Design the block that sets the distance between the two profiles of a cross beam.

Each profile is 40 mm high and 20 mm deep, and they lie one above the other. Each carries a carriage 48 mm wide, centred on its profile, and the two carriages travel together with about half a millimetre between them. At four places along the beam a plate 8 mm thick covers the gap from behind, and two M4 × 16 screws, 14 mm apart and at mid-gap, fix your block to it. The carriages run in front, so nothing may stand out there. The plates are 40 mm long. The block carries the upper profile's weight and keeps both parallel. Quantity is 1,200 a year.

The carriages decide the height. At 48 mm wide with 0.5 mm between them, the profiles must sit at 48.5 mm centres, and 48.5 − 40 leaves 8.5 mm for the spacer. This is the one size that matters: all four must match, or the upper profile won't lie parallel. So top and bottom are milled.

The block is 20 mm deep, flush with the profiles front and back, and 40 mm long like the plate behind it.

Both M4 threads enter from the rear, at ±7 mm. An M4 × 16 through 8 mm of plate reaches 8 mm in, so the thread is 9.2 mm deep and blind, and the front face stays closed. Each hole has 2.25 mm of metal above and below. The material is 6061-T6, anodised black: light, and stiff enough for a piece that is only squeezed.

CAD program (OpenSCAD, mm):

```openscad
// Beam spacer, lying on its front face: the rear face is up, at z = 0, and the height between the profiles runs along y.

$fn = 96;

THREAD = 4;
CORE = 3.3;
DRILL_PAST = 1.3;  // full drill diameter below a blind thread
DRILL_POINT = 140;
PROFILE_H = 20;
SPACER_L = 40;
SPACER_T = 8.5;
SPACER_THREAD = 9.2;
BEAM_HOLES = 14;
eps = 0.01;

module bore(d, depth) {
    translate([0, 0, -depth])
        cylinder(d = d, h = depth + eps);
}

module drilled(d, depth) {
    point = d / 2 / tan(DRILL_POINT / 2);
    rotate_extrude()
        polygon([
            [0, -depth - point],
            [d / 2, -depth],
            [d / 2, eps],
            [0, eps]
        ]);
}

module blind_thread(d, core, depth) {
    bore(d, depth);
    drilled(core, depth + DRILL_PAST);
}

module spacer() {
    difference() {
        translate([-SPACER_L / 2, -SPACER_T / 2, -PROFILE_H])
            cube([SPACER_L, SPACER_T, PROFILE_H]);
        for (side = [-1, 1])
            translate([side * BEAM_HOLES / 2, 0, 0])
                blind_thread(THREAD, CORE, SPACER_THREAD);
    }
}

spacer();
```
